An aircraft fin's two polycarbonate skins, 1 mm thick, end 4 mm ahead of the rudder's hinge line and need something to close them and hold them apart over the fin's 320 mm. On the hinge line the skins' outer faces would be 11 mm apart, and they spread by 0.102 mm per side for each millimetre forward. The rudder's round nose, with a radius of 5.47 mm, turns between them, and the fin's rib reaches back to 14.6 mm ahead of the hinge line. Side load on the rudder is about 15 N.

The section is the same from bottom to top, so an extruded ABS profile sawn to 320 mm does the job, and it bonds well to the skins.

A channel open to the rear suits the space. Its web, 1.2 mm thick, stands 14 mm ahead of the hinge line, just behind the rib. Two flanges of 1.1 mm run back along the skins and follow their taper, with 0.1 mm left for adhesive. They give each skin a bond 8.4 mm wide, where a flat strip would offer only its edge.

The flanges stop 5.6 mm ahead of the hinge line. Their inner corners are then 6.8 mm from it, so the rudder's nose turns with 1.3 mm to spare. A closed box of the same depth would leave the nose only 0.13 mm.

The model, in CadQuery:

```python
"""Rudder spar. The y axis is the hinge line and points up the fin from its bottom; x runs aft, z across the fin."""

import cadquery as cq

FLAP_R = 5.5
WEDGE = 0.102
SKIN = 1
SPAR_FACE = -14
GLUE = 0.1
FIN_L = 320


def length_of(section, y0, y1):
    """A profile, drawn in x and z, from y0 to y1."""
    return cq.Workplane("XZ", origin=(0, y0, 0)).polyline(section).close().extrude(y0 - y1)


def wedge(x, inset=0.0):
    return x, FLAP_R - WEDGE * x - inset


def both_flanks(points):
    return [*points, *((x, -z) for x, z in points[::-1])]


y0 = 0
y1 = FIN_L

inset = SKIN + GLUE
section = both_flanks([
    wedge(SPAR_FACE + 1.2, inset + 1.1),
    wedge(-5.6, inset + 1.1),
    wedge(-5.6, inset),
    wedge(SPAR_FACE, inset),
])

result = length_of(section, y0, y1)
```
